Wheels at both ends of a mower's track frame turn its rubber track round. This is the end wheel.

- Axle: fixed, 20 mm, between frame faces 73 mm apart, its centre 102 mm above the ground.
- Track: 24 mm thick under the wheel, with two rows of guide teeth on its inside, 28 mm apart at the root and 26 high. The wheel runs between the rows.
- Bearings: two sealed 6204 (20 × 47 × 14 mm), with a 15 mm spacer between their inner rings. The outer rings turn with the wheel.
- Room: the rim passes through a 32 mm slot in the frame.
- Load: 2,500 N radially, when the whole machine rests on one wheel.
- Mud, water and grit, outdoors.
- 2,000 a year.

The axle height less the track's thickness gives a radius of 78 mm. The rim is 24 mm wide, which leaves about 2 mm of play to the guide teeth on each side.

Grey iron, sand-cast, puts metal only where it works: a 13 mm rim, a 10 mm web and a 60 mm hub. At 2,000 a year a pattern pays against turning 156 mm bar to chips. The shape is the same on both sides of its middle plane and drafted 2° from there, so the mould parts at the middle. Tread and hub ends carry 2 mm of stock.

The hub is 43 mm long, two bearings and the spacer. Its bore runs straight through at 46.98 mm, so both press seats are cut in line. Two grooves near the middle take circlips, which stop each outer ring at the right depth without a shoulder.

The model, in build123d:

```python
"""Idler."""

import math
from build123d import *

RIGHT, LEFT = -1, 1
SIDES = {RIGHT: "right", LEFT: "left"}
IDLER_R = 78
RIM_W = 24
HUB_D = 60
WEB = 10
BEAM_IN = 73
WHEEL_BEARING = (20, 47, 14)
SPACER_L = (BEAM_IN - 2 * WHEEL_BEARING[2]) / 3
HUB_L = SPACER_L + 2 * WHEEL_BEARING[2]
CIRCLIP_GROOVE = (49.5, 1.85)
DRAFT = 2


def outline(*corners):
    """A face through corners (x, y), rounded where a radius follows."""
    if sum(a[0] * b[1] - b[0] * a[1] for a, b in zip(corners, corners[1:] + corners[:1])) < 0:
        corners = corners[::-1]
    face = Face(Wire.make_polygon([c[:2] for c in corners]))
    for x, y, *radius in corners:
        if radius:
            face = face.fillet_2d(radius[0], [nearest(face, (x, y))])
    return face


def nearest(shape, point):
    return min(shape.vertices(), key=lambda v: math.dist((v.X, v.Y), point))


def turned(*profile):
    """The solid of a profile of (radius, z) corners about the z axis."""
    return Solid.revolve(Plane.XZ * outline(*profile), 360, Axis.Z)


def bore(d, a, b, chamfer=0.5):
    """The profile of a through bore with a lead-in at each end, falling along z."""
    return [(d / 2 + chamfer, b), (d / 2, b - chamfer), (d / 2, a + chamfer), (d / 2 + chamfer, a)]


def solid_shaft(profile):
    return [(0, profile[0][1]), *profile, (0, profile[-1][1])]


N7 = 0.02  # a bearing's seat is this much smaller than its outer ring
WHEEL_BORE = WHEEL_BEARING[1] - N7  # two 6204 bearings
STOCK = 2  # on the faces of a casting that are machined


def wheel_casting(radius):
    """Drafted both ways from the middle plane, with stock on the tread and the hub's ends."""
    slope, rim, hub, end = math.tan(math.radians(DRAFT)), radius - 13, HUB_D / 2, HUB_L / 2 + STOCK
    half = [(radius + STOCK, RIM_W / 2, 5), (rim + 1, RIM_W / 2, 2), (rim, WEB / 2, 3), (hub + (end - WEB / 2) * slope, WEB / 2, 3), (hub, end), (0, end)]
    return turned(*[(r, -z, *rest) for r, z, *rest in half[::-1]], (radius + STOCK + RIM_W / 2 * slope, 0), *half)


radius = IDLER_R

with BuildPart() as part:
    add(wheel_casting(radius))
    Cylinder(radius, HUB_L, mode=Mode.INTERSECT)
    add(turned(*solid_shaft(bore(WHEEL_BORE, -HUB_L / 2, HUB_L / 2))), mode=Mode.SUBTRACT)
    with Locations([(0, 0, s * (SPACER_L - CIRCLIP_GROOVE[1]) / 2) for s in SIDES]):
        Cylinder(CIRCLIP_GROOVE[0] / 2, CIRCLIP_GROOVE[1], mode=Mode.SUBTRACT)

result = part.part
```
